Behind the window of a field instrument sits a round display board, 82 mm across. This part frames it and hides everything but the screen and four infrared keys. Origin: the board's centre, on its front face.

- The LCD is 50 wide, 54 high and 5 mm thick; show the middle 45 × 45.
- Each key, at 33 mm radius above, below, left and right, has an emitter and a detector 7 mm apart. Light may reach the detector only by way of a finger on the glass.
- Four M3 × 8 pan-head screws (heads 5.6 × 2.4) at x ±32, y ±16 pass through part and 1.6 mm board into standoffs. They need 4 mm of thread.
- A stuck-on film, 78 mm across and 0.25 thick, covers the front and must hide the screws.
- A ring of 88 mm bore surrounds it, and turns with the window's cover as that is screwed on; the glass is 15.7 mm in front of the board.
- 1,500 a year, up to 70 °C.

Screw cups, light baffles and nine windows in one thin part call for a moulding. PC is stiff and stands 70 °C easily. The grade must be pigmented to stop infrared, since clear PC and many dyed ones would let it through the baffles.

The face is a 2 mm plate, 5.4 mm above the board, so it clears the LCD by 0.4 mm. A 2 mm skirt, 87 mm across, hides the board's edge and leaves 0.5 mm to the surrounding ring.

Between each emitter and detector a baffle 1.2 mm thick reaches down to 0.2 mm from the board and blocks the direct path. It is 6 mm long, against windows of 5 mm. Alone it would leave over 5 mm open between its end and the skirt, and light would bounce off the skirt and round it. So walls as thick and as deep as the baffle close its ends and run round both sides, which puts emitter and detector each in a cell of its own, 5.8 × 6 mm. The display board's designer is asked to keep all other components out of the walls' outline, 15.2 × 8.4 mm at each key.

Some light still reaches the detector with no finger there, so the brief's "only" isn't fully met: a little can creep through the 0.2 mm under the walls, and each face of the glass returns about 4% of what strikes it, through the same windows that the finger needs. The board's designer is therefore also asked for keys that respond to the rise above that steady level, not to light as such. Whether to accept keys that work so is the lead engineer's choice.

The screws sit in cups with 2 mm floors resting on the board. That leaves 8 - 2 - 1.6 = 4.4 mm of thread in the standoffs, and the heads end 3 mm under the film. The film lies in a recess 78.5 mm across and 1.5 mm deep, which protects its edge.

Skirt, cups, baffles and cell walls all have 1.5° draft and leave the mould one way.

The model, in FreeCAD:

```python
"""Display surround."""

from math import radians, tan

import FreeCAD as App
import Part
from FreeCAD import Vector

EDGE = 0.5  # flare of the film's recess
DRAFT = tan(radians(1.5))  # castings and mouldings
SURROUND_D, SURROUND_BORE, SURROUND_RIM = 87, 78.5, 1.5
SCREEN, KEY_R, KEY_GAP, KEY_W, KEY_H = 45, 33, 7, 4, 5
LCD_ROOM = 5.4
SURROUND_WALL, SURROUND_FILLET = 2, 0.5
BAFFLE_L, BAFFLE_T, BAFFLE_H = 6, 1.2, 5.2
CUP_D, CUP_BORE, CUP_FLOOR = 8.6, 5.9, 2  # the display's screws lie in these, under the film
MASK_Z = LCD_ROOM + SURROUND_WALL
BOARD_HOLE = 3.2
POST_X = 32
POST_Z = 16
SIDES = (-1, 1)
POSTS = [(i * POST_X, j * POST_Z) for i in SIDES for j in SIDES]
WINDOWS = [(0, 0, SCREEN, SCREEN),
           *[(i * KEY_GAP / 2, j * KEY_R, KEY_W, KEY_H) for i in SIDES for j in SIDES],
           *[(j * KEY_R, i * KEY_GAP / 2, KEY_H, KEY_W) for i in SIDES for j in SIDES]]


def rectangle(x, y, z, length, width):
    """A level rectangular wire centred on (x, y, z)."""
    a, b = length / 2, width / 2
    return Part.makePolygon([Vector(x - a, y - b, z), Vector(x + a, y - b, z),
                             Vector(x + a, y + b, z), Vector(x - a, y + b, z),
                             Vector(x - a, y - b, z)])


r, top = SURROUND_D / 2, MASK_Z + SURROUND_RIM
section = [(0, LCD_ROOM), (r - SURROUND_WALL - LCD_ROOM * DRAFT, LCD_ROOM), (r - SURROUND_WALL, 0),
           (r, 0), (r - top * DRAFT, top), (SURROUND_BORE / 2 + EDGE, top), (SURROUND_BORE / 2, MASK_Z), (0, MASK_Z)]
profile = Part.makePolygon([Vector(x, 0, z) for x, z in section + section[:1]])
surround = Part.Face(profile).revolve(Vector(0, 0, 0), Vector(0, 0, 1), 360)

# outer edge of the rim
rim = [e for e in surround.Edges
       if abs(e.CenterOfMass.z - top) < 1e-3 and e.BoundBox.XMax > r - SURROUND_WALL]
surround = surround.makeFillet(1, rim)

posts = [Part.makeCone(CUP_D / 2, CUP_D / 2 + LCD_ROOM * DRAFT, LCD_ROOM, Vector(x, y, 0)) for x, y in POSTS]
surround = surround.fuse(posts).removeSplitter()

# where the skirt and the cups meet the underside of the face plate
roots = [e for e in surround.Edges if abs(e.CenterOfMass.z - LCD_ROOM) < 1e-3]
surround = surround.makeFillet(SURROUND_FILLET, roots)

cuts = []
for x, y in POSTS:
    cuts.append(Part.makeCylinder(BOARD_HOLE / 2, MASK_Z, Vector(x, y, 0)))
    cuts.append(Part.makeCone(CUP_BORE / 2, CUP_BORE / 2 + LCD_ROOM * DRAFT, MASK_Z - CUP_FLOOR,
                              Vector(x, y, CUP_FLOOR)))
surround = surround.cut(cuts)

# baffles keep each key's emitter from lighting its detector; walls round both close the way past the baffle's ends
inset = 2 * BAFFLE_H * DRAFT
length, width, cell_w = BAFFLE_L + 2 * BAFFLE_T, 2 * KEY_GAP + BAFFLE_T, KEY_GAP - BAFFLE_T
block = Part.makeLoft([rectangle(KEY_R, 0, LCD_ROOM, length, width),
                       rectangle(KEY_R, 0, LCD_ROOM - BAFFLE_H, length - inset, width - inset)], True, True)
cells = [Part.makeLoft([rectangle(KEY_R, side * KEY_GAP / 2, LCD_ROOM, BAFFLE_L, cell_w),
                        rectangle(KEY_R, side * KEY_GAP / 2, LCD_ROOM - BAFFLE_H, BAFFLE_L + inset, cell_w + inset)], True, True)
         for side in SIDES]
baffle = block.cut(cells)
baffles = [baffle.rotated(Vector(0, 0, 0), Vector(0, 0, 1), angle) for angle in (0, 90, 180, 270)]
surround = surround.fuse(baffles).removeSplitter()

windows = [Part.makeBox(width, height, top, Vector(x - width / 2, y - height / 2, 0))
           for x, y, width, height in WINDOWS]
surround = surround.cut(windows).removeSplitter()

result = surround
Part.show(result)
```
